- One of two landing legs of a 177 g toy aircraft, on its right side; the same piece, turned half round, serves the left. 200,000 a year.
- Datum: the aircraft's centre at the level of the mounting faces, x to the right, y forward, z up.
- Mounting: sockets 3.3 dia and 4.6 deep at x 29, y ±32; bores for 1.7 mm screws at x 29, y ±25.5.
- A camera hangs between the legs: 18.8 to each side, down to z −24. It needs at least 30 mm of air under it.
- The floor may be no lower than z −70.
- Worst load: a fall from 0.5 m landing on one side, 0.87 J.
- It has to stand steadily on a flat floor and come off with a screwdriver.

The fall has to be absorbed by bending, so the legs are long, bowed and made of polypropylene, which flexes a long way before it breaks.

Each skid is one moulding: two legs joined by a rail 3.6 mm wide and 4 mm high, about 88 mm long. The floor comes 57 mm below the mounting faces, which leaves 33 mm under the camera as travel. The legs bow outward from x 29 to x 41.5, so the pair stands on an 83 mm track and a landing spreads them instead of loading them end on.

Bending is greatest at the top, so each leg is 9 mm wide and 4 mm thick there and tapers toward the rail. Edges are rounded by 1.2 mm.

The pads that carry the legs are 6 mm thick. Stopping 0.87 J within 33 mm takes 26 N on average and about twice that at the peak, so 26 N a leg. Prising over the pad's outer edge, that pulls with 26 × 9.7 / 2.8 = 90 N at the screw, 3 mm from the leg, and would bend a 5.6 × 2 mm pad to 90 × 3 / 3.73 = 72 MPa; polypropylene yields near 33. That is only the start: to give 33 mm the feet must swing out about 37 mm, and the pull grows until the leg itself yields at its top, at 33 × 9 × 4² / 6 = 790 N mm, and may stay bent. By then the screw is pulled with up to 790 / 2.8 = 280 N. That would bend a 4 mm pad to 280 × 3 / 14.9 = 56 MPa; at 6 mm it is 280 × 3 / 33.6 = 25 MPa. The aircraft's designer is asked for screws 10 mm long, 4 mm more than a 2 mm pad needs, so that they reach 4 mm into their bores. Being thicker than the legs, the pads cool last and lengthen the moulding cycle. Each leg flares into its pad with a 1 mm radius on the inner side and toward the screw, where the fall would tear at a sharp corner. The drop test must also show that the screws hold such a pull.

A 3.2 mm peg beside each screw takes the side load. The mould parts along the bow and opens sideways, so the upright screw holes need a slide. Whether one skid survives 0.87 J is for a drop test.

The model, in CadQuery:

```python
"""Skid. z = 0 is the seam of the aircraft's shells, 21 above the mounting faces."""

import math
import cadquery as cq

SEAM = 78  # above the floor
CLEAR = 1.9
TRACK, RAIL_W, RAIL_H = 83, 3.6, 4
RAIL_HALF, LEG_ROOT, LEG_SWELL = 45, (28.2, 37.2), 1.22  # a leg's root in y, and its thickness over the rail's
LEG_X, LEG_Y, LEG_SCREW_Y, LEG_TOP, LEG_PAD = 29, 32, 25.5, -21, 6
LEG_PEG_D = 3.2
LEG_PEG_L = 4
LEG_FLARE = 1  # radius between a leg and its pad


def leg_bow(shift=0.0):
    """The line of a skid's legs, seen from the front."""
    top = LEG_TOP - LEG_PAD
    return [(LEG_X + shift * LEG_SWELL, top), (TRACK / 2 - 3.2 + shift * (1 + LEG_SWELL) / 2, (top - SEAM) / 2), (TRACK / 2 + shift, -SEAM - 1)]


def make_skid():
    top = LEG_TOP - LEG_PAD
    outer, inner = leg_bow(RAIL_W / 2), leg_bow(-RAIL_W / 2)
    bow = (
        cq.Workplane("XZ")
        .moveTo(*outer[0])
        .threePointArc(outer[1], outer[2])
        .lineTo(*inner[2])
        .threePointArc(inner[1], inner[0])
        .close()
        .extrude(2 * RAIL_HALF, both=True)
    )

    # the legs flare into their pads, on the inner side and toward the screws; sunk a hair into both
    sections = []
    for angle in (0, 22, 44, 66):
        inset, drop = LEG_FLARE * math.sin(math.radians(angle)), LEG_FLARE * (1 - math.cos(math.radians(angle)))
        section = cq.Sketch().rect(4.7 - 2 * inset, 10.4 - 2 * inset).vertices().fillet(2.2 - inset)
        place = cq.Vector(LEG_X - 0.4, sum(LEG_ROOT) / 2 + 0.25, top + 0.03 - drop)
        sections.append(section.moved(cq.Location(place)))
    roots = cq.Workplane("XY").placeSketch(*sections).loft()

    half = [(RAIL_HALF - RAIL_H - 0.4, RAIL_H - SEAM), (LEG_ROOT[0], top + 1), (LEG_ROOT[1], top + 1), (RAIL_HALF + 0.7, -SEAM)]
    side = (
        cq.Workplane("YZ")
        .polyline(half[::-1] + [(-y, z) for y, z in half])
        .close()
        .extrude(TRACK)
        .edges("|X and <Z")
        .fillet(10)
        .edges("|X")
        .filter(lambda e: abs(e.Center().z - RAIL_H + SEAM) < 0.01)
        .fillet(6)
    )
    skid = side.intersect(bow)
    flanks = skid.faces().sort(lambda f: f.Area())[-2:]
    skid = flanks.edges().filter(lambda e: e.Center().z < top - 1).fillet(1.2)

    # Pads with a peg and a screw hole
    near, far = LEG_SCREW_Y - 2.8, LEG_ROOT[1] + 1.4
    pads = (
        cq.Workplane("XY", origin=(0, 0, top))
        .pushPoints([(LEG_X, (near + far) / 2), (LEG_X, -(near + far) / 2)])
        .box(5.6, far - near, LEG_PAD, centered=(True, True, False))
        .edges("|Z")
        .fillet(2.2)
    )
    pegs = (
        cq.Workplane("XY", origin=(0, 0, LEG_TOP))
        .pushPoints([(LEG_X, LEG_Y), (LEG_X, -LEG_Y)])
        .circle(LEG_PEG_D / 2)
        .extrude(LEG_PEG_L)
        .faces(">Z")
        .chamfer(0.5)
    )
    screws = (
        cq.Workplane("XY", origin=(0, 0, top))
        .pushPoints([(LEG_X, LEG_SCREW_Y), (LEG_X, -LEG_SCREW_Y)])
        .circle(CLEAR / 2)
        .extrude(LEG_PAD)
    )
    return skid.union(pads).union(roots).union(roots.mirror("XZ")).union(pegs).cut(screws)


result = make_skid()
```
